At the end of a robot arm, tools bolt to a standard face: ISO 9409-1-50-4-M6. That means a 63 mm pilot, a 31.5 H7 recess, four M6 on a 50 mm circle and a 6 H7 dowel hole on the same circle at 0°. Any tool must fit any arm, so hold that dowel hole's position from the recess in a 0.02 mm zone.

Your part carries this face and closes a round housing. With the housing's rim as zero, the tool face stands 6.5 mm out. The housing is 74 mm outside, with a 67 mm bore 9 mm deep. Six countersunk holes for radial M3 screws lie 4.5 mm inside the rim, every 60° from 0°, and a blind keyway 3.02 mm wide and 2.4 mm deep runs 6.5 mm in from the rim at 270°.

A circuit board hangs behind it on three M2.5 screws, on a 39 mm circle at 90°, 210° and 330°. The joints can put 40 N m through it, in twist or bending. It is splashed and wiped. 1,500 a year.

Pilot, recess and seat have to be concentric, so I turn the plate from 6061 bar and then drill and ream it. A reamer only follows its drilled hole, so to hold the 0.02 mm zone the dowel hole is bored true, in the clamping that turns the recess, before it is reamed. It is anodised, since it stays bare and gets wiped.

The rear disc is 66.94 mm across and 9 mm long and fills the housing's bore with 0.03 mm of play all round. In front of it stands the 63 mm pilot, 6.5 mm high. The recess is also 6.5 mm deep, which leaves a solid 9 mm floor.

The M6 threads run right through, so each needs its bolt in, set with thread-locker, to keep water out. Left dry, the seat would let water creep through its 0.03 mm gap to the board. So a thin bead of neutral-cure silicone sealant goes into the corner at the bottom of the housing's bore, behind the screws and the keyway, before the plate goes in. The dowel hole is blind, 7 mm deep.

Six radial M3 threads, 5.5 mm deep, hold the plate without screw heads on the tool face. In bending the worst screw takes 40 / (3 × 0.0335) = 398 N, about 80 MPa on 5 mm²; twist gives half. A 3 mm pin, 8 mm long, pressed in at 270° finds the keyway, so the face always goes in at the right angle. Its hole is 6.8 mm deep, so that the pin, pressed to the bottom, stands 1.2 mm out; in a hole 8 mm deep it would lie flush and miss the keyway.

CAD program (build123d, mm):

```python
"""Tool plate. The housing's rim lies at z = 44 and the tool face, which looks up, at z = 50.5."""

import math
from build123d import *

EDGE = 0.5  # lead-in on pilot, recess and seat
EASE = 0.03
PIN_GRIP = 0.02  # a hole that holds an m6 dowel is reamed this much under
PITCH = {2: 0.4, 2.5: 0.45, 3: 0.5, 4: 0.7, 5: 0.8, 6: 1}
SPIGOT_L = 9
COUPLING_Z = 4.5
COUPLING_TAP = 6.5
DOWEL_D = 3
DOWEL_L = 8
TOOL_L = 44
TOOL_SEAT_R = 33.5
TOOL_SCREW_ANGLES = range(0, 360, 60)
ISO_R, ISO_PILOT_H, ISO_BOLT_R, ISO_RECESS_R, ISO_RECESS_H, ISO_DOWEL_ANGLE = 31.5, 6.5, 25, 15.75, 6.5, 0  # ISO 9409-1-50-4-M6
TOOL_FACE_Z = TOOL_L + ISO_PILOT_H
KEY_ANGLE = 270
KEY_OUT = 1.2  # how far the pin stands out of the seat
TOOL_PLATE_Z = TOOL_L - SPIGOT_L
TOOL_BOARD_SCREW_R = 19.5
TOOL_BOARD_ANGLES = (90, 210, 330)


def polar(r, degrees, z=0):
    return r * math.cos(math.radians(degrees)), r * math.sin(math.radians(degrees)), z


def spaced(count):
    """Angles of a screw ring, half a step off the x axis."""
    return [360 * (k + 0.5) / count for k in range(count)]


def round_about(r, angles, z=0):
    return [polar(r, a, z) for a in angles]


def radial(r, angle, z):
    """A place on a round wall, its z pointing outward."""
    return Rot(0, 0, angle) * Pos(r, 0, z) * Rot(0, 90, 0)


def broken(corners):
    """The corners (r, z) of an outline; a third number chamfers that corner."""
    points = []
    for k, (r, z, *edge) in enumerate(corners):
        for other in (corners[k - 1], corners[(k + 1) % len(corners)]) if edge else ():
            share = edge[0] / math.dist((r, z), other[:2])
            points.append((r + (other[0] - r) * share, z + (other[1] - z) * share))
        if not edge:
            points.append((r, z))
    return points


def section(corners):
    """The half section of a round piece, to revolve about z."""
    with BuildSketch(Plane.XZ) as half:
        Polygon(*broken(corners), align=None)
    return half.sketch


def tap_drill_depth(size, depth):
    return depth + 4 * PITCH[size]


def blind_thread(size, depth):
    """Cuts a tapped hole, and the drilled hole under it, at each current place."""
    Hole(size / 2, depth)
    Hole((size - PITCH[size]) / 2, tap_drill_depth(size, depth))


def dowel_hole(depth=None):
    """Cuts the reamed hole that holds a clocking pin, at each current place."""
    Hole((DOWEL_D - PIN_GRIP) / 2, depth)


def tool_plate_outline():
    """The chamfer at the rear leaves room for the sealant in the corner of the housing's bore."""
    floor = TOOL_FACE_Z - ISO_RECESS_H
    return [(0, TOOL_PLATE_Z), (TOOL_SEAT_R - EASE, TOOL_PLATE_Z, EDGE), (TOOL_SEAT_R - EASE, TOOL_L, 0.3), (ISO_R, TOOL_L), (ISO_R, TOOL_FACE_Z, EDGE),
            (ISO_RECESS_R, TOOL_FACE_Z, EDGE), (ISO_RECESS_R, floor), (0, floor)]


ISO_BOLT_ANGLES, TOOL_PLATE_TAP, ISO_DOWEL_H = spaced(4), 5.5, 7

with BuildPart() as plate:
    revolve(section(tool_plate_outline()))
    with Locations(*round_about(ISO_BOLT_R, ISO_BOLT_ANGLES, TOOL_FACE_Z)):
        Hole(6 / 2)
    with Locations(polar(ISO_BOLT_R, ISO_DOWEL_ANGLE, TOOL_FACE_Z)):
        Hole(6 / 2, ISO_DOWEL_H)
    with Locations(*(radial(TOOL_SEAT_R - EASE, a, TOOL_L - COUPLING_Z) for a in TOOL_SCREW_ANGLES)):
        blind_thread(3, TOOL_PLATE_TAP)
    with Locations(radial(TOOL_SEAT_R - EASE, KEY_ANGLE, TOOL_L - COUPLING_Z)):
        dowel_hole(DOWEL_L - KEY_OUT)  # the pin is pressed to the bottom
    with Locations(*round_about(TOOL_BOARD_SCREW_R, TOOL_BOARD_ANGLES, TOOL_PLATE_Z)):
        blind_thread(2.5, COUPLING_TAP)

result = plate.part
```
